A firefighting robot takes water in through its rear wall and sends it up to a cannon on its deck. This part is the water line inside the hull, above and beside live electrics. Datum: the cannon's vertical axis, at the height of the inlet's axis.
- Top: ends 156 mm up, in a 76.3 mm socket; the waterway above is 66 mm.
- On the way up it passes a 90 mm hole, centred on the axis, in a plate that lies 83 to 91 mm up.
- Rear: passes a 76.2 mm hole in the hull's wall, 314 to 318 mm back, and ends 351 mm back in a flange with a 76.3 mm bore.
- Flow 30 L/s; working pressure 8 bar, proof 12 bar.
- No joint that can leak inside the hull.
- 100 a year.

With no joint allowed inside, the line is one piece of 304 tube, mandrel bent, with both ends welded into their seats. The sockets set 76 mm outside. A 4 mm wall leaves a 68 mm bore, where 30 L/s runs at 8.3 m/s. At 12 bar the hoop stress is only 1.2 × 68 / 8 = 10 MPa, so the wall is there for welding and bending.

The bend's radius is the real choice. A gentle one loses less pressure, but the tube must be almost upright where it passes the 90 mm hole. At 152 mm radius its inner side would stand 61 mm off the axis at the plate's underside, where the hole gives 45. At 114 mm, one and a half diameters, it stands 44.6 mm off and clears by only 0.4 mm. However true the tube is held while it is welded, a bend that springs open by 1 mm of radius, or a plate that sits 1 mm low, uses that up. A tighter bend would lose more pressure, so I keep 114 mm and ask the plate's designer to cut the hole at 94 mm instead of 90, which leaves 2.4 mm. The bend leaves straight ends of 42 mm at the top and 237 mm at the rear.

The model, in build123d:

```python
"""Feed elbow."""

from build123d import *

PAN_Y, FEED_Z, FEED_D, FEED_WALL, FEED_R = 482, 290, 76, 4, 114
VALVE_Y = 858
VALVE_L = 46
FEED_END = VALVE_Y - VALVE_L / 2 - 2
FEED_TOP = 446
CUT = Mode.SUBTRACT


def annulus(outside, wall, plane):
    with BuildSketch(plane) as sketch:
        Circle(outside / 2)
        Circle(outside / 2 - wall, mode=CUT)
    return sketch.sketch


with BuildPart() as elbow:
    with BuildLine():
        FilletPolyline((0, 0, FEED_TOP - FEED_Z), (0, 0, 0), (0, FEED_END - PAN_Y, 0), radius=FEED_R)
    sweep(annulus(FEED_D, FEED_WALL, Plane.XY.offset(FEED_TOP - FEED_Z)))

result = elbow.part
```
